This piece guides the slide-in battery of a toy quadcopter and carries the flight board above it. We need 300,000 a year. Datum: mid-body on the ground; x aft, y right, z up, in mm.
- Battery: front at x -12.5, z 15.5 to 28.7, 28 wide over its lid, its clips and its last 8 mm, and 26 elsewhere; it leaves aft. Clips on its sides reach z 23.0. Two moulding stubs stand proud of its front at y ±9.2, below z 18.
- Lower body: three bosses topping out at z 21, for 1.4 screws, at (30.6, ±17.2) and (-16, 9). Two blocks at y ±12.8 to 14, with faces at x -13.75 at their tops (z 17.8) and -13.72 at z 15.3, take the push of insertion.
- Flight board: underside at z 32.5, 1.6 holes at (-8.5, ±10.5) and (22, ±10.5).
- Contact block: blades centred on z 20.3, flange 10 wide and 0.95 thick, z 15.3 to 23.1, 1.3 ahead of the bay's front.
- Tail lamp: 3 mm LED along x, flange at x 49.5, z 34.6.
- One 1 mm aerial wire to hold near (50, 7.5).
- The battery and board need air.

A battery that slides past this piece every ten minutes must find no edge to catch on. The tunnel is an ABS moulding with 1.1 mm walls, open below and aft, and clear of the battery by about 0.35 mm at each side and 0.2 mm above.

Two notches lighten its shoulders. They start at z 23.8, above the clips' tops at 23.0, so the wall is unbroken where the clips run. Two more in the front wall clear the battery's moulding stubs.

Three lugs, 1.2 mm thick, sit on the lower body's bosses. The front wall stands 0.1 mm from the two blocks at their tops and 0.04 mm at its foot, and the screws have 0.1 mm of room in the lugs, so the blocks take a hard push before the screws do. Channels on that wall hold the contact block's flange.

The roof is at z 30, and posts lift the board 2.5 mm off it. Two posts have pegs that locate the board; the other two take screws. Holes in the roof let air through. Half a collar cradles the lamp, and a fork grips the aerial. Its gap is 0.9 mm at the tips and, with the draft, 0.83 mm at the roof, so it pinches the 1 mm wire by 0.1 to 0.17 mm. A gap of 1.1 mm at the tips would still be 1.03 mm at the roof, and the wire could lift out.

The model, in CadQuery:

```python
"""Battery tunnel."""

import math
import cadquery as cq

WALL = 1.0
RIB, STOUT_RIB = 0.9, 1.2
CORNER_R = 0.5  # inside corners between walls
DRAFT = 0.7
SHUT_DRAFT = 3.5  # edges of the notches in which a mould's halves shut on each other
PLAY = 0.1
SMALL_PILOT = 1.1
SMALL_CLEAR = 1.6
SMALL_BOSS_D = 3.2
TAIL_LENS_Z = 34.6
TAIL_LAMP = (49.5, 0, TAIL_LENS_Z)
LAMP_EYE, LAMP_FLANGE = 3.1, 1.1  # seats for 3 mm LEDs
AERIAL_FORK = (50, 7.5)
BATTERY_FRONT = -12.5
BATTERY_W = 28
BATTERY_BOTTOM = 15.5
BATTERY_TOP = 28.7
BATTERY_PLAY = 0.2
BATTERY_SEAM = BATTERY_BOTTOM + WALL
BAY_Y, BAY_FLOOR, BAY_ROOF = BATTERY_W / 2 + BATTERY_PLAY, BATTERY_BOTTOM - BATTERY_PLAY, BATTERY_TOP + BATTERY_PLAY
TUNNEL_END, TUNNEL_WALL = 55, 1.1
GATE_Y, GATE_RELIEF_W, GATE_ROOM = 9.2, 4.4, 0.8  # the gates of the battery's case and lid, and the room that a gate's stub is given
TUNNEL_SCREWS = [(30.6, 17.2), (30.6, -17.2), (-16, 9)]
LUG_Z = 21
NOTCH_X = (-6, 19.5)
CLIP_CATCH = 21.4
CONTACT_Z = 20.3
CONTACT_FLANGE = (-2.25, -1.3)
FLIGHT_BOARD = (2, 32.5, 47, 27, 0.8)
FLIGHT_SCREWS, FLIGHT_PEGS = [(-8.5, 10.5), (22, -10.5)], [(-8.5, -10.5), (22, 10.5)]
PEG_D = 1.4


def tan(degrees):
    return math.tan(math.radians(degrees))


def block(x0, x1, y0, y1, root, tip, draft=DRAFT):
    """A rib or pocket of this size at its tip, which widens toward its root."""
    height = abs(tip - root)
    spread = 2 * height * tan(draft)
    plane = cq.Plane(((x0 + x1) / 2, (y0 + y1) / 2, root), (1, 0, 0), (0, 0, tip - root))
    return cq.Workplane(plane).rect(x1 - x0 + spread, y1 - y0 + spread).extrude(height, taper=draft)


def peg(at, root, tip, d, draft=DRAFT):
    """A boss or core pin of diameter d at its tip, which widens toward its root."""
    height = abs(tip - root)
    return cq.Solid.makeCone(d / 2 + height * tan(draft), d / 2, height, cq.Vector(at[0], at[1], root), cq.Vector(0, 0, tip - root))


def tail_lamp_rib(root):
    """Half of the collar round the tail lamp, aft of its flange: the tunnel has the lower half and the top shell the upper."""
    x = TAIL_LAMP[0] + LAMP_FLANGE
    eye = cq.Workplane("YZ", origin=TAIL_LAMP).circle(LAMP_EYE / 2).extrude(5)
    return block(x, x + STOUT_RIB, -2.8, 2.8, root, TAIL_LAMP[2]).cut(eye)


TUNNEL_FRONT = BATTERY_FRONT - 0.05


def tunnel_skin(inset):
    """The tunnel as a solid; inset, it is open at the bottom and the rear."""
    out = TUNNEL_WALL - inset
    front, rear, side, top = TUNNEL_FRONT + 0.15 - out, TUNNEL_END - 0.7 + 9 * inset, BAY_Y + out, BAY_ROOF + out
    bottom = BAY_FLOOR - 9 * inset
    lean, shut_lean = (top - bottom) * tan(DRAFT), (top - bottom) * tan(SHUT_DRAFT)
    profile = (
        cq.Workplane("XZ")
        .polyline([(front - lean, bottom), (front, top), (rear, top), (rear + shut_lean, bottom)])
        .close()
        .extrude(BATTERY_W, both=True)
    )
    section = (
        cq.Workplane("YZ")
        .polyline([(-side - lean, bottom), (-side, top), (side, top), (side + lean, bottom)])
        .close()
        .extrude(2 * TUNNEL_END, both=True)
    )
    return profile.intersect(section)


def contact_notch():
    return block(TUNNEL_FRONT - TUNNEL_WALL - PLAY, TUNNEL_FRONT + 1, -4, 4, BAY_FLOOR - 1, CONTACT_Z + 1.8, draft=SHUT_DRAFT)


def battery_gate_reliefs():
    """Two notches in the front wall, in which the stubs of the battery's gates stand free."""
    return block(
        TUNNEL_FRONT - 2, TUNNEL_FRONT + 1, GATE_Y - GATE_RELIEF_W / 2, GATE_Y + GATE_RELIEF_W / 2,
        BAY_FLOOR - 1, BATTERY_SEAM + 2 * GATE_ROOM, draft=SHUT_DRAFT,
    ).mirror("XZ", union=True)


def shoulder_notches():
    """Two notches that lighten the tunnel; they end above the battery's clips and outside its top, so the bay has no edge to catch on."""
    return block(
        *NOTCH_X, CASE_Y + 0.4, BATTERY_W, BAY_ROOF + 2 * TUNNEL_WALL, CLIP_CATCH + 2.4, draft=3
    ).mirror("XZ", union=True)


def tunnel_lugs(root, tip):
    """The three screw lugs, each bridged to the wall beside it."""
    (side_x, side_y), _, (front_x, front_y) = TUNNEL_SCREWS
    side = block(side_x - 2, side_x + 2, BAY_Y + 0.5, side_y + 1.8, root, tip, draft=0)
    front = block(front_x - 2, TUNNEL_FRONT - 0.5, front_y - 2, front_y + 2, root, tip, draft=0)
    return side.mirror("XZ", union=True).union(front)


def contact_guides():
    """Two channels on the front wall; they hold the contact block's flange against the battery's push."""
    back, top = TUNNEL_FRONT + CONTACT_FLANGE[0] - 0.15, CONTACT_Z + 2.8
    return (
        block(back - STOUT_RIB, TUNNEL_FRONT - 0.5, 5.25, 5.25 + STOUT_RIB, BAY_FLOOR, top, draft=0.5)
        .union(block(back - STOUT_RIB, back, 3.4, 6, BAY_FLOOR, top, draft=0.5))
        .mirror("XZ", union=True)
    )


CASE_Y = BATTERY_W / 2 - WALL

tunnel = (
    tunnel_skin(0)
    .edges()
    .filter(lambda e: e.Center().z > BAY_FLOOR + 1 and e.Center().x < TUNNEL_END - 2)
    .fillet(TUNNEL_WALL + CORNER_R)
)
tunnel = (
    tunnel
    .cut(tunnel_skin(TUNNEL_WALL).edges("not <Z").fillet(CORNER_R))
    .cut(contact_notch())
    .cut(battery_gate_reliefs())
    .cut(shoulder_notches())
    .union(tunnel_lugs(LUG_Z, LUG_Z + STOUT_RIB))
    .union(contact_guides())
    .cut(cq.Workplane("XY", origin=(0, 0, LUG_Z - 1)).pushPoints(TUNNEL_SCREWS).circle(SMALL_CLEAR / 2).extrude(3))
)

top, seat = BAY_ROOF + TUNNEL_WALL, FLIGHT_BOARD[1]
for at in FLIGHT_SCREWS:
    tunnel = tunnel.union(peg(at, top - 0.5, seat, SMALL_BOSS_D))
for at in FLIGHT_PEGS:
    tunnel = tunnel.union(peg(at, top - 0.5, seat, 2.4)).union(peg(at, seat, seat + 2.5, PEG_D - 0.2, 2))
for at in FLIGHT_SCREWS:
    tunnel = tunnel.cut(peg(at, seat, BAY_ROOF - 1, SMALL_PILOT - 0.08, 0.5))

# Cross ribs, the tail lamp's cradle, the fork that holds the aerial, and the vents
for x in (35.8, 46):
    tunnel = tunnel.union(block(x, x + RIB, -12.4, 12.4, top - 0.5, top + 0.8))
cradle = block(TAIL_LAMP[0] - PLAY - STOUT_RIB, TAIL_LAMP[0] - PLAY, -2.8, 2.8, top - 0.5, TAIL_LAMP[2] - 0.5)
fork = block(0, 2.5, 0.45, 0.45 + STOUT_RIB, top - 0.5, top + 3).mirror("XZ", union=True)  # 0.9 apart at the tips, to pinch the 1 mm wire
tunnel = tunnel.union(tail_lamp_rib(top - 0.5)).union(cradle).union(fork.translate((*AERIAL_FORK, 0)))

vents = cq.Workplane("XY", origin=(36.3, 0, BAY_ROOF - 1))
round_vents = vents.rarray(9.6, 19, 2, 2).circle(2.4).extrude(1 + TUNNEL_WALL)
slots = vents.rarray(9.6, 26.6, 3, 2).rect(3, 1.2).extrude(1 + TUNNEL_WALL)
# Two lightening windows under the board
windows = (
    cq.Workplane("XY", origin=(6.75, 0, BAY_ROOF - 1))
    .rarray(14, 1, 2, 1)
    .rect(12, 22)
    .extrude(1 + TUNNEL_WALL)
    .edges("|Z")
    .fillet(2)
)

result = tunnel.cut(round_vents).cut(slots).cut(windows)
```
